Design the rocking part that closes a small relay's magnetic circuit and moves its contacts, for 2,000,000 relays a year in 55 °C air. It turns through 3.5 degrees on the upper front edge of a yoke 1.2 mm thick, in a recess 12.4 wide between ears that reach 1.5 forward; measured from that edge, a 7.0 mm round pole has its axis 10.1 below, and a return spring of 0.35 mm wire pulls back with 1.6 N at 4.9 above. A plastic contact carrier lies flat on its front, with two 1.6 mm studs 4.8 below the edge and 2.6 to each side, and a shroud 8.2 wide round the pole end that stops 14.2 below; a 0.05 mm bronze foil covers the pole side, and when pulled in the magnet must hold 18 Nmm from springs and contacts, starting from 19.2 V on a hot coil.

Holding 18 Nmm takes only 18 / 10.1 = 1.8 N at the pole, so strength doesn't set the section; magnetic flux does. I blank it from 1.2 mm DC01, a low-carbon steel, and anneal it afterwards. Without the anneal I estimate pull-in some 3 V higher, still to be tested. Nickel plating keeps rust from hinge and pole.

The pole end is a round-ended tongue 7.8 mm wide, which covers the 7.0 mm pole and clears the shroud by 0.2 a side. Above it the plate widens to 15 mm. The two 1.8 mm stud holes lie where it widens, so at least 8.4 mm of width remains beside them and they don't throttle the flux.

Side notches leave 12.1 mm between the yoke's ears. Their upper edges rest on the ears, so the armature hangs there without a pin, and 0.3 mm of room below lets it rock. A 4 mm tail has a 1.2 mm hole for the spring's hook.

CAD program (OpenSCAD, mm):

```openscad
// Armature, drawn upright as when pulled in. Z is up and the pole lies toward +X.
// The yoke's edge on which it turns is at X = HINGE_X, Z = YOKE_TOP.

$fn = 96;

PLAY = 0.1;
CORE_Z = 24.0;
HINGE_X = -4.0;
YOKE_T = 1.2;
YOKE_TOP = 34.1;
HINGE_W = 12.4;
HOOK_Z = 37.6;
ARMATURE_T = 1.2;
ARMATURE_W = 15.0;
TONGUE_W = 7.8;
STUD_Y = 2.6;
STUD_Z = 29.3;
STUD_D = 1.6;
CARRIER_BACK = HINGE_X - ARMATURE_T;
CLAMP_Z = 26.5;  // sets the height at which the plate widens above the tongue
SIDES = [-1, 1];

function flipped(corners) =
    [for (i = [len(corners) - 1 : -1 : 0]) [-corners[i][0], corners[i][1], corners[i][2]]];

// A symmetric outline from its right half; corners are [x, y, radius].
function both_sides(half) = concat(half, flipped(half));

function unit(v) = v / norm(v);

// The points of an arc of radius r that rounds corner p between its neighbours a and b.
function corner_arc(a, p, b, r) =
    let (
        u = unit(a - p),
        v = unit(b - p),
        half_angle = acos(u * v) / 2,
        centre = p + unit(u + v) * r / sin(half_angle),
        start = p + u * r / tan(half_angle) - centre,
        from = atan2(start[1], start[0]),
        turn = sign(v[0] * u[1] - v[1] * u[0]) * (180 - 2 * half_angle),
        steps = ceil($fn * abs(turn) / 360)
    )
    [for (i = [0 : steps]) centre + r * [cos(from + turn * i / steps), sin(from + turn * i / steps)]];

module rounded(corners) {
    n = len(corners);
    xy = [for (c = corners) [c[0], c[1]]];
    polygon([
        for (i = [0 : n - 1])
            let (r = corners[i][2])
            each (r > 0 ? corner_arc(xy[(i + n - 1) % n], xy[i], xy[(i + 1) % n], r) : [xy[i]])
    ]);
}

// A blank with round holes [x, y, diameter].
module pierced(corners, holes) {
    difference() {
        rounded(corners);
        for (h = holes)
            translate([h[0], h[1]]) circle(d = h[2]);
    }
}

NOTCH_Y = HINGE_W / 2 - 0.15;
NOTCH_Z = [YOKE_TOP - YOKE_T - 0.3, YOKE_TOP + 0.02];
TONGUE_END = [TONGUE_W / 2, CORE_Z - TONGUE_W / 2, TONGUE_W / 2 - PLAY];
ARMATURE_HALF = [
    TONGUE_END,
    [TONGUE_W / 2, CLAMP_Z + 0.9, 1.2],
    [ARMATURE_W / 2, CLAMP_Z + 3.7, 1],
    [ARMATURE_W / 2, NOTCH_Z[0], 0.4],
    [NOTCH_Y, NOTCH_Z[0], 0],
    [NOTCH_Y, NOTCH_Z[1], 0],
    [ARMATURE_W / 2, NOTCH_Z[1], 0.4],
    [ARMATURE_W / 2, YOKE_TOP + 1.5, 0.6],
    [2, YOKE_TOP + 1.5, 0.6],
    [2, HOOK_Z + 2, 1]
];
STUD_HOLES = [for (s = SIDES) [s * STUD_Y, STUD_Z, STUD_D + 2 * PLAY]];
ARMATURE_HOLES = concat(STUD_HOLES, [[0, HOOK_Z, ARMATURE_T]]);

module armature() {
    translate([CARRIER_BACK, 0, 0])
        rotate([90, 0, 90])
            linear_extrude(height = ARMATURE_T)
                pierced(both_sides(ARMATURE_HALF), ARMATURE_HOLES);
}

armature();
```
